Middle reduction of a robot's wheel drive, two per robot, so 600,000 a year. It turns freely on a fixed steel pin of 2 mm, in grease, at up to 280 rpm.

Heights count along the pin from the face of the inner boss, z = 0; the outer boss faces it at z 8.9.
- It is driven by a nylon pinion: module 0.5, 13 teeth, profile shift +0.3, teeth from z -0.3 to 3.5, axis 14.5 mm away.
- It drives a nylon gear: module 0.7, 46 teeth, shift -0.3, teeth from z 3.9 to 8.5, axis 20.65 mm away.

Pressure angle is 20° for both. A stalled wheel loads the driven gear with 0.5 N m. It should run quietly and last without regreasing.

The two centre distances settle the teeth: 45 of module 0.5 for the wheel and 13 of module 0.7 for the pinion, moulded as one piece so that no joint carries torque. Acetal runs well against nylon, better than either does against itself.

A stall puts 0.5 N m / 16.1 mm = 31 N on a pinion tooth. Over the mating 4.6 mm, with a form factor of about 0.35, that is 28 MPa, which acetal bears for short spells. The pinion has a shift of +0.3, because 13 plain teeth would be undercut; the wheel's -0.3 matches its driver.

The wheel is 3 mm wide and the pinion 5.5, so both overlap their mates fully. In all that is 8.5 mm, with 0.4 mm of float between the bosses. A recess thins the web to 1.8 mm, which evens out shrinkage. The bore is 2.2 mm.

The model, in FreeCAD:

```python
"""Second gear."""

import math
import FreeCAD as App
import Part
from FreeCAD import Vector

SECOND_WHEEL, SECOND_PINION = (0.5, 45, -0.3), (0.7, 13, 0.3)
PIN_D = 2
PIN_PLAY = 0.2


def polar(r, angle):
    return Vector(r * math.cos(math.radians(angle)), r * math.sin(math.radians(angle)), 0)


def chain(arcs):
    """A face from corners (start, middle, end), joined by straight lines; a sharp corner has no middle."""
    edges = []
    for (a, m, b), (following, _, _) in zip(arcs, arcs[1:] + arcs[:1]):
        if m is not None:
            edges.append(Part.Arc(a, m, b).toShape())
        if b.distanceToPoint(following) > 1e-6:
            edges.append(Part.makeLine(b, following))
    return Part.Face(Part.Wire(edges))


def teeth(gear):
    """The outline of an involute spur gear of 20 degrees, with a tooth on +x and backlash for moulding."""
    module, count, shift = gear
    pressure = math.radians(20)
    pitch = module * count / 2
    base, tip, root = pitch * math.cos(pressure), pitch + module * (0.85 + shift), pitch - module * (1.2 - shift)

    def half(r):
        a = math.acos(min(base / r, 1))
        thick = math.pi / 2 + 2 * shift * math.tan(pressure) - 0.09
        return math.degrees(thick / count + math.tan(pressure) - pressure - math.tan(a) + a)

    start = max(base, root) if base > root + 0.1 else root
    flank = [start, (start + tip) / 2, tip]
    arcs = []
    for k in range(count):
        middle = 360 * k / count
        for hand, radii in ((-1, flank), (1, flank[::-1])):
            foot = polar(root, middle + hand * half(start))
            steps = [tuple(polar(r, middle + hand * half(r)) for r in radii)]
            if start > root:
                corner = [(foot, None, foot)]
                steps = steps + corner if hand > 0 else corner + steps
            arcs += steps
    return chain(arcs)


wheel = SECOND_WHEEL
wheel_width = 3
small = teeth(SECOND_PINION)
small_width = 5.5

web_r = wheel[0] * wheel[1] / 2 - 2.4
gear = teeth(wheel).extrude(Vector(0, 0, wheel_width))
gear = gear.fuse(small.extrude(Vector(0, 0, wheel_width + small_width))).removeSplitter()

# Ring-shaped recess in the underside, between the hub and the rim
below = Vector(0, 0, -1)
recess_height = wheel_width - 1.8 + 1
recess = Part.makeCone(web_r, web_r - 0.3, recess_height, below)
recess = recess.cut(Part.makeCone(3, 3.3, recess_height, below))
gear = gear.cut(recess)
gear = gear.cut(Part.makeCylinder((PIN_D + PIN_PLAY) / 2, 40, Vector(0, 0, -20)))

result = gear
Part.show(result)
```
